On the left front of a spraying drone a gap stays open between the arm's hinge block and the nose cowl, where spray and twigs can reach the wiring. This part closes it.

It mounts on the block's flat side, 24 mm wide and 62 mm high. The lock's slot, 34 mm high, cuts right across that side at mid-height and leaves a 14 mm land above and below. Take as datum the arm-side edge of that flat at mid-height. Two M3 threads lie 17 mm in from the edge, 24 mm above and below. The cowl's front corner stands about 55 mm out from the flat and 11 mm in from the edge, and the cowl reaches about 75 mm down. Nothing may pass the edge toward the arm, because a lock lever swings there, and the cowl must come off without touching the guard. It carries only rotor wash and the odd knock. 400 are needed a year.

A light cover with two screws needs no more than one bend. I laser-cut it from 1.52 mm 5052-H32, which bends to an inside radius of one thickness without cracking, and paint it.

A 19 mm leg lies on the block. The wing folds up at 83° to the leg, not square, because the cowl's corner lies further in than the edge where the wing starts. It is 45.5 mm long and ends about 10 mm short of that corner, so the two don't rub in flight. The cowl's way off sets this length. As the cowl slides off forward, its rear edge clears the wing's tip by 2.1 mm, and a bend 1° too tight takes 0.6 mm of that. A wing of 48.5 mm would reach to about 7 mm from the corner, but it would clear the passing edge by only 0.15 mm, and with the same bend error they would touch.

The guard runs from 76 mm below the datum to 31 mm above it, which covers the gap from the cowl's floor to the top of the block. From 8 mm out, the wing's top edge slopes down by 20 mm to its tip.

The part in build123d (millimetres):

```python
"""Left hinge guard. Closes the gap between the cowl and a front hinge. Its leg lies on XY, and its wing rises from it.
The origin lies on the block's flat, 5 mm in from the brief's datum. X points toward the arm, Y up and Z out from the flat."""

import math
from collections import namedtuple
from build123d import *

GUARD_T, GUARD_LEG, GUARD_WING, GUARD_ANGLE, GUARD_Z, GUARD_SLOPE = 1.52, 19, 45.5, 83, (-76, 31), (8, 20)  # slope: where it starts on the wing, and its drop
GUARD_X = -5
GUARD_SCREWS = [(-17, z) for z in (-24, 24)]
PITCH = {3: 0.5, 4: 0.7, 5: 0.8, 6: 1, 8: 1.25, 10: 1.5, 14: 1.5, 16: 2, 33: 2}
CLEAR = {3: 3.4, 4: 4.5, 5: 5.5, 6: 6.6, 8: 8.5}
DOWN = Vector(0, 0, -1)
Y = Vector(0, 1, 0)
Bore = namedtuple("Bore", "at along d depth kind", defaults=("through",))


def sin(angle):
    return math.sin(math.radians(angle))


def cos(angle):
    return math.cos(math.radians(angle))


def tan(angle):
    return math.tan(math.radians(angle))


def rounded(points, closed=True):
    """Lines through the points, with an arc at each point that has a radius as its third number."""
    spots, corners = [Vector(*p[:2]) for p in points], []
    for k, p in enumerate(points):
        here = spots[k]
        if len(p) < 3:
            corners.append([here])
            continue
        back, on = (spots[k - 1] - here).normalized(), (spots[(k + 1) % len(spots)] - here).normalized()
        half = back.get_angle(on) / 2
        run = p[2] / tan(half)
        corners.append([here + back * run, here + (back + on).normalized() * (p[2] / sin(half) - p[2]), here + on * run])
    edges = []
    for corner, following in zip(corners, corners[1:] + [corners[0] if closed else None]):
        if len(corner) == 3:
            edges.append(Edge.make_three_point_arc(*corner))
        if following and (following[0] - corner[-1]).length > 1e-6:
            edges.append(Edge.make_line(corner[-1], following[0]))
    return Wire(edges)


def outline(points, plane=Plane.XY):
    anticlockwise = sum(a[0] * b[1] - a[1] * b[0] for a, b in zip(points, [*points[1:], points[0]])) > 0
    with BuildSketch(plane) as sketch:
        add(Face(rounded(points if anticlockwise else points[::-1])))
    return sketch.sketch


def prism(points, start, end, plane=Plane.XY, taper=0, mode=Mode.ADD):
    """Extrudes an outline between two offsets of a plane."""
    return extrude(outline(points, plane.offset(start)), abs(end - start), dir=plane.z_dir * (end - start), taper=taper, mode=mode)


def turned(profile, at=Plane.XY, mode=Mode.ADD):
    """Revolves (radius, height) points about a plane's normal."""
    return revolve(outline(profile, Plane(at.origin, at.x_dir, -at.y_dir)), Axis(at.origin, at.z_dir), mode=mode)


def drill(bores, points=True, point=140):
    """Cuts a table of holes. A blind thread's core runs three pitches further, and ends in the drill's point."""
    for hole in bores:
        r, end = hole.d / 2, hole.depth
        profile = [(0, -0.5), (r, -0.5), (r, end)]
        if hole.kind == "lead":
            profile[1] = (r + end + 0.5, -0.5)
        if points and hole.kind in ("tap", "blind", "blind ream"):
            if hole.kind == "tap":
                r, end = r - PITCH[hole.d] / 2, end + 3 * PITCH[hole.d]
            if hole.kind == "blind ream":
                r, end = r - 0.1, end + 0.5
            profile += [(r, hole.depth), (r, end)] * (hole.kind != "blind")
            end += r / tan(point / 2)
        turned([*profile, (0, end)], Plane(Vector(hole.at), z_dir=hole.along), Mode.SUBTRACT)


GUARD_BORES = [Bore((x - GUARD_X, z, GUARD_T), DOWN, CLEAR[3], GUARD_T + 1) for x, z in GUARD_SCREWS]
side = 1

t, r = GUARD_T, GUARD_T
low, high = sorted(side * z for z in GUARD_Z)
with BuildPart() as guard:
    wing = Vector(cos(180 - GUARD_ANGLE), sin(180 - GUARD_ANGLE))
    corner, normal = Vector((r + t) * tan(90 - GUARD_ANGLE / 2), 0), Vector(-wing.Y, wing.X)
    tip, inner = corner + wing * GUARD_WING, Vector(r * tan(90 - GUARD_ANGLE / 2), t)
    prism([(-GUARD_LEG, 0), (corner.X, 0, r + t), (tip.X, tip.Y), ((tip + normal * t).X, (tip + normal * t).Y), (inner.X, inner.Y, r), (-GUARD_LEG, t)], -high, -low, Plane.XZ)
    start, drop = GUARD_SLOPE
    top = side * GUARD_Z[1]
    face = Plane((corner.X, 0, 0), (wing.X, 0, wing.Y), Vector(wing.X, 0, wing.Y).cross(Y))
    prism([(start, top), (GUARD_WING, top - side * drop), (GUARD_WING + 1, top + side), (start, top + side)], -3, 3, face, mode=Mode.SUBTRACT)
    drill(GUARD_BORES)

result = guard.part
```
